A microphone is held in a shock mount by this spring clamp, which two wire handles open. Heights are from its mid-height.

- Microphones: 31 to 35 mm across, with 3 mm of foam between. Press on the thinnest with at least 38 N; open to 36 mm inside the foam.
- Handles: 2.3 mm wire. They bear on the clamp's sides and pull its two rear edges apart with 2.1 times the hand's force, which may be 30 N at most. Their tips hinge at those edges, up to 16.5 mm above and below the middle, and lean, so they need 4 mm of room. Their legs run outside at heights of 9 mm.
- Four carriers, 7 mm wide, are riveted on at 45° to the front and sides, with 2.5 mm rivets at heights of ±13.5 mm.
- It must spring back for years of daily swaps. Indoors, matt black.
- 50,000 a year.

One strip can be clamp, spring and hinge at once. It is spring steel, pierced and cropped soft, curled and wrapped, then hardened and painted. Hardening last leaves no forming stress to add to the squeeze.

The band is 35 mm across and 46 mm high, so the foam's free bore is 28.2 mm, 2.8 mm under the thinnest microphone. Opening to 36 mm strains it evenly by 0.2 × (1/17.3 − 1/21.2) = 0.21%, and I allow 0.3% at the sides, about 620 MPa.

At 0.4 mm thick I estimate 23 N at the handles and just under 50 N on a 31 mm body. Force goes with the cube of thickness: 0.5 mm would need 45 N of hand force, and 0.3 mm would press with only about 20 N.

Each rear edge has two knuckles, curled outward to a 4 mm bore, five thicknesses in radius. They are 12.8 mm long and stop 10.2 mm from the middle, which lets the handle legs through. The rivet holes are 2.7 mm and lie away from the sides, where the handles bend the band most.

The part in CadQuery (millimetres):

```python
"""Band."""

import math

import cadquery as cq

BAND_R, BAND_H = 17.5, 46
BAND_T, BAND_WRAP = 0.4, 168  # degrees each way from the front to the split
KNUCKLE_R, KNUCKLE_FLAT, KNUCKLE_L = 2, 0.8, 12.8  # two on each edge of the split
CARRIERS = (45, 135, 225, 315)
RIVET_HOLE = 2.7
RIVET_Z = 13.5

# The open ring, split at the back
inner_r = BAND_R - BAND_T
split = math.radians(180 - BAND_WRAP)
sx, sy = math.sin(split), math.cos(split)
band = (
    cq.Workplane("XY", origin=(0, 0, -BAND_H / 2))
    .moveTo(BAND_R * sx, BAND_R * sy)
    .threePointArc((0, -BAND_R), (-BAND_R * sx, BAND_R * sy))
    .lineTo(-inner_r * sx, inner_r * sy)
    .threePointArc((0, -inner_r), (inner_r * sx, inner_r * sy))
    .close()
    .extrude(BAND_H)
)

# A knuckle: a flat, a three-quarter curl outwards and a second flat,
# drawn with the band's edge on +Y and then turned to the split
outer = KNUCKLE_R + BAND_T
cx, cy = -KNUCKLE_FLAT, inner_r + outer
diag = math.sqrt(0.5)
knuckle = (
    cq.Workplane("XY", origin=(0, 0, BAND_H / 2 - KNUCKLE_L))
    .moveTo(0, inner_r)
    .lineTo(cx, inner_r)
    .threePointArc((cx - outer * diag, cy + outer * diag), (cx + outer, cy))
    .lineTo(cx + outer, cy - KNUCKLE_FLAT)
    .lineTo(cx + KNUCKLE_R, cy - KNUCKLE_FLAT)
    .lineTo(cx + KNUCKLE_R, cy)
    .threePointArc((cx - KNUCKLE_R * diag, cy + KNUCKLE_R * diag), (cx, BAND_R))
    .lineTo(0, BAND_R)
    .close()
    .extrude(KNUCKLE_L)
    .rotate((0, 0, 0), (0, 0, 1), BAND_WRAP - 180)
)
knuckles = knuckle.mirror("XY", union=True).mirror("YZ", union=True)
band = band.union(knuckles)

# Rivet holes for the carriers
rivets = (
    cq.Workplane("YZ", origin=(BAND_R - 2 * BAND_T, 0, 0))
    .rarray(1, 2 * RIVET_Z, 1, 2)
    .circle(RIVET_HOLE / 2)
    .extrude(4 * BAND_T)
)
for angle in CARRIERS:
    band = band.cut(rivets.rotate((0, 0, 0), (0, 0, 1), angle))

result = band
```
